This part closes a robot vacuum's water tank from below, carries the mop cloth and holds the tank to the robot. Datum: robot centre, on the floor; y forward, mm.

- The tank's shell stands on it at height 5, with 2 walls. Outside: 185 radius, ends curling in with 33 radius about (±135, -70), cut at y -47. Inside wall: 146 to 148 radius.
- The robot's floor is flat at height 12 and 2.5 thick. It has slots 4 x 13 at (±76.8, -92) and (±30.8, -130), and round holes 7.2 at (±62, -124).
- Keep clear of the wheels, x ±109 to ±127 back to y -67, and of a lamp back to y -71.
- Four 6.4 felt wicks and a rubber filler plug go through it.
- The cloth is 2.2 thick and lies on the floor. Three pairs of hook and loop tape, 50 x 20 and 1.5 thick together, hold it to the base's underside at (0, -120) and (±91, -112).

Full, the tank weighs about 0.35 kg. Owners pull it off by hand. 60,000 a year.

The cloth needs a flat back and the shell a flat rim, so the base is a 2 mm ABS plate from height 3 to 5. It runs on under the robot to y = -76, which gives the cloth its area and leaves wheels and lamp free.

Two pegs, 6.8 mm across, enter the round holes and locate the tank. Their shoulders stop on the robot's floor. Four clips pass through the slots and hook 0.55 mm over the floor's upper face. The hooks slope at 45°, so a firm pull releases them. Bending 0.55 mm over 10 mm strains a clip by about 1 %, which ABS stands many times. Small windows in the plate let the mould reach the hooks, so no slides are needed.

The wicks sit in 5.6 mm bores, which grip them. The filler opening is 24 x 7 mm. Two low tongues guide the shell for welding, and a rib near the rear edge presses the cloth on the floor.

The part in build123d (millimetres):

```python
"""Tank base."""

from functools import cache
from math import cos, radians, sin, sqrt, tan
from build123d import *

WALL = 2.5
DRAFT = 0.6
SHUT_OFF = 3
SIDES = (1, -1)


def both(*points):
    """The points and their twins on the left."""
    return [(side * x, y) for x, y in points for side in SIDES]


def bearing(radius, angle):
    """The point at an angle from straight ahead, clockwise."""
    return radius * sin(radians(angle)), radius * cos(radians(angle))


def lean(height, angle=DRAFT):
    return height * tan(radians(angle))


TANK_R, TANK_END, TANK_END_R, TANK_FRONT = 185, (135, -70), 33, -47
TANK_BOTTOM = 3
TANK_SEAM = 5
FILLER, FILLER_L, FILLER_W, TETHER = (0, -165.5), 24, 7, (19.5, -165.5)
FLOOR = 12
DISH_R = 145
BED = FLOOR + WALL
TOWERS = both((92, 112), (142, -8), (108, -88), (62, -124))
TANK_CLIPS, TANK_PEGS, WICKS = both((78, -92), (32, -130)), TOWERS[6:], both(bearing(166, 163), bearing(166, 131))
TAPE_ZS = (1.5, 2.25)
CLIP_W, CLIP_T, CLIP_BARB, CLIP_FACE = 12, 1.1, 0.6, 0.75
CLOTH_FRONT = -76
CLOTH_RIB = 178


def rect(x0, x1, y0, y1, r=0):
    with BuildSketch() as s, Locations(((x0 + x1) / 2, (y0 + y1) / 2)):
        RectangleRounded(abs(x1 - x0), abs(y1 - y0), r) if r else Rectangle(abs(x1 - x0), abs(y1 - y0))
    return s.sketch


def panel(w, h, at=(0, 0), r=0):
    return rect(at[0] - w / 2, at[0] + w / 2, at[1] - h / 2, at[1] + h / 2, r)


def outline(*points, r=0):
    with BuildSketch() as s:
        Polygon(*points, align=None)
        if r:
            fillet(s.vertices(), r)
    return s.sketch


def profile(points):
    """A closed outline; a third number makes the way to that point an arc of that radius."""
    with BuildSketch() as s:
        with BuildLine():
            for a, b in zip(points, [*points[1:], points[0]]):
                RadiusArc(a[:2], b[:2], b[2]) if len(b) > 2 else Line(a[:2], b[:2])
        make_face()
    return s.sketch


def union(*sketches, less=()):
    with BuildSketch() as s:
        for sketch in sketches:
            add(sketch)
        for sketch in less:
            add(sketch, mode=Mode.SUBTRACT)
    return s.sketch


def pad(sketch, z0, z1, draft=DRAFT, mode=Mode.ADD, on=Plane.XY):
    """Extrudes a sketch from z0 to z1; it narrows by the draft as it goes."""
    with BuildPart() as prism:
        extrude(sketch, abs(z1 - z0), dir=(0, 0, 1), taper=draft)
    rises = prism.part.center().Z > 0
    solid = prism.part if rises == (z1 > z0) else prism.part.mirror(Plane.XY)
    add(solid.moved(on.location * Pos(0, 0, z0)), mode=mode)


def pocket(sketch, z0, z1, draft=DRAFT, on=Plane.XY):
    pad(sketch, z0, z1, draft, Mode.SUBTRACT, on)


def boss(points, d, z0, z1, draft=DRAFT, mode=Mode.ADD, on=Plane.XY):
    """Round bosses, d across at z0."""
    h, way = abs(z1 - z0), Rot(0 if z1 > z0 else 180, 0, 0)
    with Locations(*[on.location * Pos(x, y, (z0 + z1) / 2) * way for x, y in points]):
        Cone(d / 2, d / 2 - lean(h, draft), h, mode=mode) if draft else Cylinder(d / 2, h, mode=mode)


def bore(points, d, z0, z1, draft=0, on=Plane.XY):
    boss(points, d, z0, z1, draft, Mode.SUBTRACT, on)


def spun(points, at=(0, 0), arc=360, start=0, mode=Mode.ADD):
    """Revolves an (r, z) profile about an upright axis."""
    section = profile(points).moved(Pos(*at) * Rot(0, 0, start) * Plane.XZ.location)
    revolve(section, Axis((*at, 0), (0, 0, 1)), arc, mode=mode)


def sided(box, side):
    return side * box[0], side * box[1], *box[2:]


ALONG = Plane.XZ  # sketch (x, z), extruded along -y


def tank_outline(inset):
    """A circle whose ends curl in, cut off at the front."""
    (cx, cy), r = TANK_END, TANK_END_R - inset
    far, front = TANK_R - inset, TANK_FRONT - inset
    centre = Vector(cx, cy).normalized() * (TANK_R - TANK_END_R)
    meet, tip = centre.normalized() * far, centre.X + sqrt(r**2 - (front - centre.Y) ** 2)
    return profile([(-tip, front), (-meet.X, meet.Y, -r), (meet.X, meet.Y, -far), (tip, front, -r)])


def filler_outline(gap):
    return panel(FILLER_L + 2 * gap, FILLER_W + 2 * gap, FILLER, 3 + gap)


def wheel_relief():
    """Clears wheels and lamp, and stays inside the tank's inner wall."""
    half = [(131, 0), (131, -62), (123, CLOTH_FRONT)]
    return outline(*half, *[(-x, y) for x, y in half[::-1]], r=4)


def clip_windows():
    windows = [(x + CLIP_FACE - 0.1, x + CLIP_FACE + 2.5, y - CLIP_W / 2, y + CLIP_W / 2) for x, y in TANK_CLIPS[::2]]
    return union(*[rect(*sided(window, side)) for window in windows for side in SIDES])


def clip_taper(points):
    pad(union(*[panel(2 * CLIP_FACE + 5, CLIP_W, at) for at in points]), TANK_SEAM, BED + 4, SHUT_OFF, Mode.INTERSECT)


@cache
def make_tank_base():
    with BuildPart() as base:
        pad(union(tank_outline(0), less=[wheel_relief()]), TANK_SEAM, TANK_BOTTOM, 0)
        for r in (DISH_R + 3.1, TANK_R - 3.7):  # tongues that locate the top for welding
            spun([(r, TANK_SEAM), (r + 1.4, TANK_SEAM), (r + 1.3, TANK_SEAM + 1.5), (r + 0.1, TANK_SEAM + 1.5)], arc=116, start=212)
        r, foot = CLOTH_RIB, TAPE_ZS[0]
        spun([(r - 0.7, TANK_BOTTOM), (r - 0.6, foot), (r + 0.6, foot), (r + 0.7, TANK_BOTTOM)], arc=122, start=209)
        pad(filler_outline(1.5), TANK_SEAM, 7, 0)
        boss(WICKS, 9, TANK_SEAM, 7.5, 0)
        boss(TANK_PEGS, 9, TANK_SEAM, FLOOR)
        boss(TANK_PEGS, 6.8, FLOOR, FLOOR + 4, 3)
        for x, y in TANK_CLIPS:
            side = 1 if x > 0 else -1
            face, z = CLIP_FACE, BED - 0.05  # the barb's back slopes 45 degrees, so that the tank pulls off
            hook = [(face - CLIP_T - 0.2, TANK_SEAM), (face - 0.1, TANK_SEAM), (face, z), (face + CLIP_BARB, z + CLIP_BARB),
                    (face + CLIP_BARB, z + 1), (face - 0.2, z + 3.4), (face - CLIP_T, z + 3.4)]
            with BuildPart():
                pad(outline(*[(x + side * u, v) for u, v in hook]), -y - CLIP_W, -y + CLIP_W, 0, on=ALONG)
                clip_taper([(x, y)])
            pad(panel(1.6, 14, (x + side * 8, y)), TANK_SEAM, FLOOR)
        pocket(clip_windows(), TANK_SEAM, TANK_BOTTOM, 0)
        pocket(filler_outline(0), TANK_BOTTOM, 7)
        bore([TETHER], 3.6, TANK_BOTTOM, TANK_SEAM)
        bore(WICKS, 5.6, TANK_BOTTOM, 7.5)
        bore(TANK_PEGS, 4, TANK_BOTTOM, FLOOR + 2.5, DRAFT)
    return base.part


result = make_tank_base()
```
